On top of a robot's outer arm, the user's air lines and plugs meet the cable conduit. This part holds them under the arm's plastic cover. Coordinates are from the elbow axis, x towards the tool.

- Conduit fitting: M32, at (0, 0).
- Push-in air unions: M14 at (75, −18) and (99, 5); M12 at (101, −20).
- 15-pin D-sub socket, mounted from below, at (88, 22), screws 33.3 mm apart.
- Push button with an M7 bush at (72, 1).
- Support below: M4 threads at (42, ±19).
- The cover is screwed down to this part with M4 screws at (−19, ±25) and (123, 0), reached only from above.
- Room under the cover: x −42 to 132, 66 mm wide.
- Plugging in a tube presses with 40 N.

Visible through a window in the cover. 3,000 a year.

Everything here mounts through a thin flat wall, so the panel is one laser-cut sheet of 1.5 mm DC01 steel, tumbled and powder coated for the window.

It is 163 mm long and 64 mm wide, with rounded corners to follow the cover.

The worst push is on the M12 union, 59 mm beyond the support's screws: 40 x 59 = 2,360 N mm. Across those screws 55 mm of sheet remains, with a section modulus of 55 x 1.5² / 6 = 20.6 mm³. The stress is at most 115 MPa with the cover off.

The three cover screws are reached only from above, so their holes are 5.4 mm for clinched M4 nuts. The two support holes are plain, 4.5 mm. The D-sub opening has the standard slanted shape with a notch for a screw at each end, so the socket goes in from below.

CAD program (CadQuery, mm):

```python
"""User panel."""

from math import radians, tan
import cadquery as cq


def slope(angle):
    return tan(radians(angle))


def both_sides(*places):
    return [(x, side * y) for x, y in places for side in (-1, 1)]


CLEARANCE = {3: 3.4, 4: 4.5, 5: 5.5, 6: 6.6, 8: 9.0}
CLINCH_HOLE = 5.4
DA15 = ((28.8, 11.4), 33.3, 6.2, 12)  # IEC 60807-3 D-sub shell A, mounted from the rear
D_ANGLE = 10
D_CORNER = 2.5
BRACKET_NUTS = both_sides((42, 19))
PANEL, PANEL_SHEET, PANEL_CORNER = (-33, 130, 32), 1.5, 14  # from, to, half width
PANEL_SCREWS = [*both_sides((-19, 25)), (123, 0)]
AIR_6 = dict(thread=14, height=13.5, hex=17, tube=6, inner=13)
AIR_4 = dict(thread=12, height=11.5, hex=14, tube=4, inner=12)
ARM_AIR_WHITE, ARM_AIR_BLUE, ARM_AIR_SMALL = (75, -18), (99, 5), (101, -20)
BUTTON_AT, HAND_SOCKET_AT = (72, 1), (88, 22)
FITTING_THREAD = 32


def d_shape(width, height):
    half = width / 2 + D_CORNER * (1 / slope(45 - D_ANGLE / 2) - 1)
    narrow = half - height * slope(D_ANGLE)
    corners = [(half, height / 2), (-half, height / 2), (-narrow, -height / 2), (narrow, -height / 2)]
    return cq.Sketch().polygon([*corners, corners[0]]).vertices().fillet(D_CORNER)


def socket_opening(kind, place):
    opening, span, *_ = kind
    screw_slot = CLEARANCE[3] - 0.2
    plane = cq.Workplane("XY", origin=(*place, 0))
    slot = plane.slot2D(span + screw_slot, screw_slot).extrude(PANEL_SHEET)
    return plane.placeSketch(d_shape(*opening)).extrude(PANEL_SHEET).union(slot)


panel = (
    cq.Workplane("XY")
    .box(PANEL[1] - PANEL[0], 2 * PANEL[2], PANEL_SHEET, centered=(False, True, False))
    .translate((PANEL[0], 0, 0))
    .edges("|Z and <X").fillet(PANEL_CORNER)
    .edges("|Z and >X").fillet(PANEL_CORNER / 2)
    .pushPoints([(0, 0)]).circle(FITTING_THREAD / 2 + 0.25).cutBlind(PANEL_SHEET)
    .pushPoints(PANEL_SCREWS).circle(CLINCH_HOLE / 2).cutBlind(PANEL_SHEET)
    .pushPoints(BRACKET_NUTS).circle(CLEARANCE[4] / 2).cutBlind(PANEL_SHEET)
    .pushPoints([ARM_AIR_WHITE, ARM_AIR_BLUE]).circle(AIR_6["thread"] / 2 + 0.2).cutBlind(PANEL_SHEET)
    .pushPoints([ARM_AIR_SMALL]).circle(AIR_4["thread"] / 2 + 0.2).cutBlind(PANEL_SHEET)
    .pushPoints([BUTTON_AT]).circle(7.2 / 2).cutBlind(PANEL_SHEET)
    .cut(socket_opening(DA15, HAND_SOCKET_AT))
)

result = panel
```
